Please design the current-carrying part of a screw terminal: 5 A from a soldered coil lead of 1.57 mm² to a meter wire of up to 4 mm². We need 100,000 a year.

Datum: centre of its seat's floor in a plastic block, z up, y toward the wire; mm.

- Seat: 13.6 in x by 12.6 in y, 1 deep. The floor is 2 thick, with a slot 5.5 wide in x at each end, from y = 4.1 to 6.3 either way.
- Square M5 nut on the axis: 8 across, 4 thick, top at z = 2. It stands in a pocket in the floor, 8.2 square and 2.2 deep, between the slots; the pocket's underside is at z = -3.7. It must stay captive when the screw is out.
- Clamp washer above: its lips are 11 apart in x and hang 2.8 below its underside.
- Below the floor: free to z = -15 and y = ±13.5.

The screw is tightened to 2 N m, about 2,000 N of clamping. That force must not pass through the plastic. Indoor air, 40 °C.

To keep 2,000 N out of the plastic, the nut must pull directly on the part that the wire is pressed against. A bridge does this: its plate, 10 × 12 mm with its top at z = 3, lies on the nut, and its legs straddle it.

It is stamped from 1 mm brass C260 in a progressive die, then tinned for solder and contact. Inner bend radii are 0.8 mm. The screw hole is 5.3 mm.

At the seat's floor the legs narrow from 10 mm to 4.5 mm. The shoulders stand on the floor and the tags pass through the slots. Once in place, the tags are splayed 30°, which locks the bridge and traps the nut.

Each tag has a 2.2 mm hole near its tip, and one takes the lead. At 4.5 mm² a tag carries 5 A at 1.1 A/mm². The tips end about 11 mm below the floor, inside the free room.

The part in CadQuery (millimetres):

```python
"""Terminal. A brass bridge over the nut, drawn as set in its seat.
Its two tags are splayed under the seat's floor; the one on the wire's side takes the lead."""

from math import cos, radians, sin, tan
import cadquery as cq

WALL = 2
TERMINAL_W = 10
TERMINAL_L = 12
TERMINAL_HIGH = 3
TERMINAL_T = 1
TERMINAL_R = 0.8
TAG_W, TAG_L, TAG_R, TAG_HOLE, TAG_SPLAY, TAG_PLAY = 4.5, 11, 0.5, 2.2, 30, 0.3
M5_CLEAR = 5.3
LEG_Y = (TERMINAL_L - TERMINAL_T) / 2
TAG_KNEE = TAG_PLAY / tan(radians(TAG_SPLAY)) - TERMINAL_T / 2 * tan(radians(TAG_SPLAY / 2)) - WALL


def tag_plane(side):
    """The middle plane of a tag, with the origin at its solder hole."""
    along = TAG_L - TAG_W / 2
    s, c = sin(radians(TAG_SPLAY)), cos(radians(TAG_SPLAY))
    return cq.Plane(
        origin=(0, side * (LEG_Y + along * s), TAG_KNEE - along * c),
        xDir=(1, 0, 0),
        normal=(0, side * c, s),
    )


half_t = TERMINAL_T / 2
miter = half_t * tan(radians(TAG_SPLAY / 2))
tip = (LEG_Y + TAG_L * sin(radians(TAG_SPLAY)), TAG_KNEE - TAG_L * cos(radians(TAG_SPLAY)))
tip_y, tip_z = half_t * cos(radians(TAG_SPLAY)), half_t * sin(radians(TAG_SPLAY))
leg = [
    (LEG_Y + half_t, TERMINAL_HIGH),
    (LEG_Y + half_t, TAG_KNEE + miter),
    (tip[0] + tip_y, tip[1] + tip_z),
    (tip[0] - tip_y, tip[1] - tip_z),
    (LEG_Y - half_t, TAG_KNEE - miter),
    (LEG_Y - half_t, TERMINAL_HIGH - TERMINAL_T),
]

terminal = (
    cq.Workplane("YZ")
    .polyline(leg + [(-y, z) for y, z in reversed(leg)])
    .close()
    .extrude(TERMINAL_W / 2, both=True)
)

# Inside of the bends
terminal = (
    terminal.edges("|X")
    .filter(
        lambda e: (abs(e.Center().y) < LEG_Y and e.Center().z > 0)
        or (abs(e.Center().y) > LEG_Y and TAG_KNEE < e.Center().z < 0)
    )
    .fillet(TERMINAL_R)
)

# Outside of the bends
terminal = (
    terminal.edges("|X")
    .filter(
        lambda e: e.Center().z > TERMINAL_HIGH - half_t
        or (abs(e.Center().y) < LEG_Y and e.Center().z < 0)
    )
    .fillet(TERMINAL_R + TERMINAL_T)
)

# Below the shoulders that stand in the seat, the legs narrow to tags
beside_tags = (
    cq.Workplane("XY", origin=(0, 0, -TAG_L))
    .rarray(TERMINAL_W + TAG_W, 1, 2, 1)
    .box(TERMINAL_W, 2 * TERMINAL_L, 2 * TAG_L)
    .edges("|Y")
    .fillet(TAG_R)
)
terminal = terminal.cut(beside_tags)

for side in (-1, 1):
    terminal = terminal.cut(
        cq.Workplane(tag_plane(side)).circle(TAG_HOLE / 2).extrude(TERMINAL_T, both=True)
    )

terminal = terminal.cut(cq.Workplane("XY").circle(M5_CLEAR / 2).extrude(2 * TERMINAL_HIGH))

result = terminal
```
